A servo reads its arm's angle with a hollow potentiometer. Design the link from the output shaft to it. Heights are from the shaft's end face.
- Shaft end: a 4 mm hole, 5 mm deep. Beside it stands a lug 2.8 mm high, with a flat face 2.5 mm from the axis, by which the link must be clocked within 1°.
- Circuit board: a 5 mm hole from 3.4 to 5.0 mm. The link should centre the board on the shaft during assembly.
- Potentiometer: a 4 mm D-bore, 3.5 mm across its flat, from 5.0 to 7.1 mm. The flat is on the side away from the lug. Its plastic rotor can give slightly.
- There must be no lost motion, yet the shaft's 0.2 mm of end float must not load the sensor heavily.
- Torque is negligible. 3,000 a year, dry air.

Play is the enemy here: 0.01 mm across the D's flat would already lose 0.44° each way, or 0.88° at every reversal. I make the D end 3.51 mm across, 0.01 mm tight, but only 3.98 mm on the round side. The rotor then has room to give, follows without play and can still slide with the end float.

The load is negligible, so free-cutting brass is strong enough. It turns cleanly to these sizes and slides well in plastic.

The lower end is pressed into the shaft. A plain 3.9 mm nose guides it, followed by 2.5 mm of knurl at 4.02 mm. Above is a 7 mm collar, as high as the lug, with a flat that has 0.03 mm of play on it. The collar reaches the lug 0.3 mm before the knurl reaches the hole, so the angle is set before the press fixes it. The play allows about 0.7°.

Next comes a 4.9 mm pilot for the board's hole, coned toward the D so that the board finds its centre.

The part in FreeCAD (millimetres):

```python
"""Sensor stub. Knurled, and pressed into the shaft's tail up to its collar, whose flat lies against the lug; the D-shaped end is a light push fit in the sensor."""

import FreeCAD as App
import Part
from FreeCAD import Vector

SEAT_PRESS = 0.02  # over the shaft's hole; the straight knurl rises 0.1 more, its brass crests flatten in the steel, and it is drawn plain
LEAD_IN = 0.3
UPPER_H, LOWER_H = 7.5, 8.5
WALL = 2
POST_H = 9.4
THRUST_H = 0.4
BUSH_L = 8
SHAFT_OUT = 30
LUG_X = -2.5
LUG_H = 2.8
LUG_PLAY = 0.03
STUB_D, STUB_ACROSS = 4, 3.5
STUB_PLAY = 0.02  # off the round side, which leaves the sensor's rotor room to give
STUB_GRIP = 0.01  # tight across the flat: the rotor follows without play, and still slips with the shaft's end float
SENSOR_FLAT_X = STUB_ACROSS - STUB_D / 2
STUB_FLAT_X = SENSOR_FLAT_X + STUB_PLAY / 2 + STUB_GRIP
STUB_SEAT_L, STUB_KNURL_L, STUB_NOSE_D, STUB_COLLAR_D = 4, 2.5, 3.9, 7  # the collar's flat meets the lug before the knurl bites
STUB_PILOT_D = 4.9  # centres the board
SEAM_Z = SHAFT_OUT + LOWER_H
TOP_Z = SEAM_Z + UPPER_H
CEILING_Z = TOP_Z - WALL - THRUST_H
JOURNAL_END_Z = CEILING_Z + BUSH_L
TAIL_Z = JOURNAL_END_Z + 0.4
BOARD_Z = TOP_Z + POST_H
BOARD_T = 1.6
PARTS_Z = BOARD_Z + BOARD_T
SENSOR_H = 2.1
STUB_PILOT_L, STUB_L = PARTS_Z - 0.3 - TAIL_Z, PARTS_Z + SENSOR_H + 0.2 - TAIL_Z


def profile(points, y=0):
    """A face through (x, z) points, square to Y."""
    corners = [Vector(x, y, z) for x, z in points]
    return Part.Face(Part.makePolygon(corners + corners[:1]))


def turned(*points):
    """A solid of revolution about Z through (radius, z) points."""
    return profile(points).revolve(Vector(0, 0, 0), Vector(0, 0, 1), 360)


nose, seat, collar, pilot, stem = STUB_NOSE_D / 2, (STUB_D + SEAT_PRESS) / 2, STUB_COLLAR_D / 2, STUB_PILOT_D / 2, (STUB_D - STUB_PLAY) / 2
stub = turned((0, -STUB_SEAT_L), (nose - LEAD_IN, -STUB_SEAT_L), (nose, LEAD_IN - STUB_SEAT_L), (nose, -STUB_KNURL_L - LEAD_IN), (seat, -STUB_KNURL_L), (seat, 0),
              (collar, 0), (collar, LUG_H), (pilot, LUG_H), (pilot, STUB_PILOT_L - pilot + stem),
              (stem, STUB_PILOT_L), (stem, STUB_L - LEAD_IN), (stem - LEAD_IN, STUB_L), (0, STUB_L))

# the sensor's flat and its lead-in
flat = profile([(STUB_FLAT_X, STUB_PILOT_L), (STUB_D, STUB_PILOT_L), (STUB_D, STUB_L), (STUB_FLAT_X - LEAD_IN, STUB_L), (STUB_FLAT_X, STUB_L - LEAD_IN)], -STUB_D)
stub = stub.cut(flat.extrude(Vector(0, 2 * STUB_D, 0)))

stub = stub.cut(Part.makeBox(STUB_D, STUB_COLLAR_D, LUG_H, Vector(LUG_X + LUG_PLAY - STUB_D, -STUB_COLLAR_D / 2, 0)))

result = stub
Part.show(result)
```
